This frame holds a pump motor's stator, sheds about 600 W into air blown along it from the rear, and houses the electrics on top: a 45 × 71 mm capacitor in 3 mm sponge sleeves, a four-way terminal strip, an earth screw and an M16 cable gland. A cover on a gasket, held by four M4 screws at the corners of a 99 × 81 mm rectangle, closes the electrics in and presses the capacitor down. From its seat in the front bracket (132 mm bore, 4 mm deep), the steel stator, 125.2 mm across, lies from 26 to 116 mm, a screwed-on rear foot sits at 113 mm underneath, and the rear shield's 123.94 mm spigot enters at 133 mm; four M5 bolts run outside it on a 142 mm circle at 45°. The stator must stay gripped up to 130 °C in a splashed 40 °C room, and 10,000 frames are needed a year.

Heat must cross from steel to air, and the shape is full of fins and pockets, so die cast aluminium fits at this volume.

The 125 mm bore is 0.2 mm smaller than the stator. Aluminium grows more than steel, by about 125 × 11e-6 × 110 = 0.15 mm at 130 °C, so 0.05 mm of grip remains. A 0.5 mm step in the bore stops the stack.

The shell is 4 mm thick with 25 fins 10 to 14 mm high. On each side they stand parallel, so a die slide can draw off them, and the corners stay free for the through bolts.

The well on top is 108 × 90 mm with 3.5 mm walls. Two saddles and two end stops hold the capacitor in its sponge. Raised pads take the strip and earth screws, and a window in the floor lets the winding's leads through. Spigot and bores are turned after casting.

CAD program (build123d, mm):

```python
"""Motor frame."""

from build123d import *

DRAFT = 1.5
SPIGOT_PLAY = 0.03
FRAME_SPIGOT_R = 66
FRAME_SPIGOT_L = 4
LEAD_IN = 0.5  # on spigots and seats
FRAME_L, FRAME_R, FIN_R, FIN_PITCH, KEEL_PITCH = 133, 66.5, 77, 12.3, 11.3
WELL_Z, WELL_TOP, WELL_W, WELL_L, WELL_WALL, LID_SCREWS = 64, 75, 90, 108, 3.5, (81, 99)
GLAND_X = -46
GLAND_Y = 64
GLAND_Z = 40
GLAND_D = 16
STRIP_X, STRIP_Z, STRIP_PITCH, EARTH_X, EARTH_Z, EARTH_TOP, PAD_TOP = -24, 78, 8, -32, 55, 69, 73
LEADS_X = -17
LEADS_Z = 20.5
LEADS_TOP = 73
GROMMET = (10, 24)
GROMMET_T = 4
CAPACITOR_X, CAPACITOR_Y, CAPACITOR_Z, CAPACITOR_R, CAPACITOR_L, SADDLES = 15, 90.25, 28, 22.5, 71, (34, 93)
CUSHION_SET = 2
PROP_Z = 113
STATOR_R = 62.5
STACK_Z = 26
STACK_L = 90
SHIELD_SPIGOT_R = 62
CORNERS = [(i * LID_SCREWS[1] / 2, j * LID_SCREWS[0] / 2) for i in (-1, 1) for j in (-1, 1)]
UP, DOWN = (Align.CENTER, Align.CENTER, Align.MIN), (Align.CENTER, Align.CENTER, Align.MAX)
CUT = Mode.SUBTRACT


def outline(*corners, on=Plane.XZ):
    with BuildSketch(on) as sketch:
        Polygon(*[c[:2] for c in corners], align=None)
        for c in corners:
            if len(c) == 3:
                fillet(sketch.vertices().sort_by_distance((*c[:2], 0))[0], c[2])
    return sketch.sketch


def level(y, z=0):
    """A level plane at height y, with its x along the shaft."""
    return Plane((0, y, z), x_dir=(0, 0, 1), z_dir=(0, 1, 0))


def well_opening():
    with BuildSketch() as opening:
        Rectangle(WELL_L - 2 * WELL_WALL, WELL_W - 2 * WELL_WALL)
        with Locations(*CORNERS):
            RectangleRounded(9, 9, 3, mode=CUT)
    return opening.sketch


def frame_casting():
    with BuildPart() as well:
        with BuildSketch(level(WELL_TOP, WELL_Z)):
            RectangleRounded(WELL_L, WELL_W, 4.5)
        extrude(amount=-32, taper=-1)
        with BuildSketch(level(WELL_TOP, WELL_Z)):
            add(well_opening())
        extrude(amount=-32, taper=DRAFT, mode=CUT)
        with BuildSketch(level(WELL_TOP)):  # gland pad; saddles and end stops of the capacitor
            with Locations((GLAND_Z, GLAND_X + 2.6)):
                RectangleRounded(28, 6, 1.5)
            with Locations(*[(z, CAPACITOR_X) for z in SADDLES]):
                Rectangle(3, 44)
            with Locations((CAPACITOR_Z - 2.75, CAPACITOR_X), (CAPACITOR_Z + CAPACITOR_L + 2.75, CAPACITOR_X)):
                Rectangle(3, 20)
        extrude(amount=-32, taper=-DRAFT)
        with BuildSketch(level(PAD_TOP)):  # pads of the terminal strip, the earth screw and the grommet
            with Locations((STRIP_Z, STRIP_X)):
                SlotOverall(24, 6, rotation=90)
        with BuildSketch(level(EARTH_TOP)):
            with Locations((EARTH_Z, EARTH_X)):
                Circle(4.5)
        with BuildSketch(level(LEADS_TOP)):
            with Locations((LEADS_Z - 0.5, LEADS_X)):
                RectangleRounded(GROMMET[0] + 6, GROMMET[1] + 4, 2)
        extrude(amount=-22, taper=-DRAFT)
        with Locations((CAPACITOR_X, CAPACITOR_Y, CAPACITOR_Z)):
            Cylinder(CAPACITOR_R + CUSHION_SET, CAPACITOR_L, align=UP, mode=CUT)
    with BuildPart() as frame:
        with BuildSketch(Plane.XY.offset(-1)):
            Circle(FRAME_R)
            with GridLocations(0, FIN_PITCH, 1, 8):  # side fins
                Polygon((40, -2.1), (80, -1), (80, 1), (40, 2.1), align=None)
            mirror(about=Plane.YZ)
            with GridLocations(KEEL_PITCH, 0, 9, 1):  # bottom fins
                Polygon((-2.1, -40), (-1, -80), (1, -80), (2.1, -40), align=None)
        extrude(amount=FRAME_L + 2)
        revolve(outline((62.2, -0.5), (FRAME_R + 0.01, -0.5), (FRAME_R + 0.01, 5), (FIN_R, 11, 3), (FIN_R, FRAME_L - 4, 2), (FRAME_R + 0.01, FRAME_L - 3),
                        (FRAME_R + 0.01, FRAME_L + 0.5), (61.7, FRAME_L + 0.5), (60.8, 80)), mode=Mode.INTERSECT)
        add(well.part - Cylinder(FRAME_R - 1, 3 * FRAME_L, mode=Mode.PRIVATE))
        for ledge, depth in ((0.2, GROMMET_T), (1, 22)):  # seat of the grommet and window for the leads
            with BuildSketch(level(LEADS_TOP)):
                with Locations((LEADS_Z, LEADS_X)):
                    RectangleRounded(GROMMET[0] - 2 * ledge, GROMMET[1] - 2 * ledge, 3 - ledge)
            extrude(amount=-depth, taper=DRAFT, mode=CUT)
        with BuildSketch(level(-FIN_R, PROP_Z)):  # boss for the rear foot
            Circle(5)
        extrude(amount=15, taper=-DRAFT)
        for side in (-1, 1):  # pads on the first fin above the middle
            with BuildSketch(Plane.YZ.offset(side * FIN_R)):
                with Locations((FIN_PITCH / 2, 43), (FIN_PITCH / 2, 97)):
                    SlotOverall(18, 4.5, rotation=90)
            extrude(amount=-side * 15, taper=-DRAFT)
    return frame.part


WELL_HOLES = [*[(WELL_Z + u, v, WELL_TOP, 4, 8) for u, v in CORNERS], (EARTH_Z, EARTH_X, EARTH_TOP, 4, 9),
              *[(STRIP_Z, STRIP_X + v, PAD_TOP, 2.5, 7) for v in (-STRIP_PITCH, STRIP_PITCH)]]

stop, spigot = STACK_Z + STACK_L, FRAME_SPIGOT_R - SPIGOT_PLAY
with BuildPart() as frame:
    add(frame_casting())
    revolve(outline((STATOR_R, 2), (STATOR_R + LEAD_IN, 0), (spigot - LEAD_IN, 0), (spigot, LEAD_IN), (spigot, FRAME_SPIGOT_L + 0.5), (99, FRAME_SPIGOT_L + 0.5),
                    (99, FRAME_L), (SHIELD_SPIGOT_R + LEAD_IN, FRAME_L), (SHIELD_SPIGOT_R, FRAME_L - LEAD_IN), (SHIELD_SPIGOT_R, stop), (STATOR_R, stop)),
            mode=Mode.INTERSECT)  # spigot and bores
    with Locations(Plane.YZ.offset(GLAND_X).location * Pos(GLAND_Y, GLAND_Z)):
        Cylinder(13, 2, align=DOWN, mode=CUT)
        Cylinder(GLAND_D / 2, 8, align=UP, mode=CUT)
    for u, v, y, d, depth in WELL_HOLES + [(PROP_Z, 0, -FIN_R, 4, 8.5)]:
        with Locations(level(y).location * Pos(u, v)):
            Hole(d / 2, depth)

result = frame.part
```
